This is the robot's tool interface: it joins the output of the last reducer to any gripper, with 180 kg hanging from it and up to 2.45 kN m of turning torque. On the reducer's side it meets a 176 mm face with a pilot 100 mm across and 6 mm high and twelve M8 threads on a 138 mm circle, the first at 15°; on the tool's side ISO 9409-1-125 applies, with an 80 mm spigot 6 mm high, a 10 mm pin at 0° and M10 screws at the other 30° steps, which reach in 15 mm. Cables need a 60 mm bore, and a zeroing feeler, resting 81 mm from the axis and 11 mm behind the tool face, must find 0°; washdown area, 300 a year.

Tools are changed many times, so the threads must last: tempered 42CrMo4, turned from a ring, and nickel plated against water.

The disc is 160 mm across, as the standard has it, and 22 mm thick. That holds an 8 mm recess for each pilot with 6 mm of metal between them, and lets the eleven M10 threads run right through. The pin hole at 0° is reamed.

The twelve M8 screws to the reducer lie between the tool's holes. Their heads sink 9 mm, below the tool face, and still clamp 13 mm. Friction carries the torque: 12 × 29 kN × 0.12 × 0.069 m = 2.9 kN m against 2.45, with class 12.9 screws. The margin is modest, so they need controlled tightening. The counterbores leave 3.5 mm to the rim and nearly 6 mm to the M10 threads.

A 90° V, 1.5 mm deep, runs down the rim at 0° for the feeler, which clears the rim by 1 mm.

CAD program (OpenSCAD, mm):

```openscad
// Tool flange. z = 0 is the tool's face, and z points to the tool.

$fn = 96;
eps = 0.01;

LEAD_IN = 0.6;
CLEAR = 9;  // M8, ISO 273 medium
HEAD = 13;  // M8, ISO 4762
NOTCH = 1.5;
PILOT = 100;
CARRIER_RING = [138, 12];  // across, count
PILOT_H = 6;
SINK = 9;
FLANGE_D = 160;
FLANGE_T = 22;
WRIST_BORE = 60;
// ISO 9409-1-125-6-M10, with five more threads between its six
TOOL_RING = [125, 12];  // across, count
TOOL_THREAD = 10;
TOOL_PILOT = 80;
TOOL_PIN = 10;

FLANGE_PROFILE = [
    [PILOT / 2 + LEAD_IN, -FLANGE_T],
    [FLANGE_D / 2, -FLANGE_T],
    [FLANGE_D / 2, -1],
    [FLANGE_D / 2 - 1, 0],
    [TOOL_PILOT / 2 + LEAD_IN, 0],
    [TOOL_PILOT / 2, -LEAD_IN],
    [TOOL_PILOT / 2, -8],
    [WRIST_BORE / 2, -8],
    [WRIST_BORE / 2, PILOT_H + 2 - FLANGE_T],
    [PILOT / 2, PILOT_H + 2 - FLANGE_T],
    [PILOT / 2, LEAD_IN - FLANGE_T]
];

// A hole through the flange.
module drill(d) {
    translate([0, 0, -FLANGE_T - eps])
        cylinder(d = d, h = FLANGE_T + 2 * eps);
}

// A clearance hole with a counterbore for the screw's head.
module cleared() {
    drill(CLEAR);
    translate([0, 0, -SINK])
        cylinder(d = HEAD + 2, h = SINK + eps);
}

// A reamed hole with a lead-in.
module ream(d) {
    drill(d);
    translate([0, 0, -LEAD_IN])
        cylinder(r1 = d / 2, r2 = d / 2 + LEAD_IN + eps, h = LEAD_IN + eps);
}

// A V of 90 degrees in the rim.
module notch() {
    translate([FLANGE_D / 2, 0, -FLANGE_T - 1])
        linear_extrude(FLANGE_T + 2)
            polygon([[-NOTCH, 0], [NOTCH, -2 * NOTCH], [NOTCH, 2 * NOTCH]]);
}

difference() {
    rotate_extrude($fn = 360)
        polygon(FLANGE_PROFILE);

    for (k = [1 : TOOL_RING[1] - 1])
        rotate([0, 0, 360 * k / TOOL_RING[1]])
            translate([TOOL_RING[0] / 2, 0, 0])
                drill(TOOL_THREAD);

    for (k = [0 : CARRIER_RING[1] - 1])
        rotate([0, 0, (180 + 360 * k) / CARRIER_RING[1]])
            translate([CARRIER_RING[0] / 2, 0, 0])
                cleared();

    translate([TOOL_RING[0] / 2, 0, 0])
        ream(TOOL_PIN);

    notch();
}
```
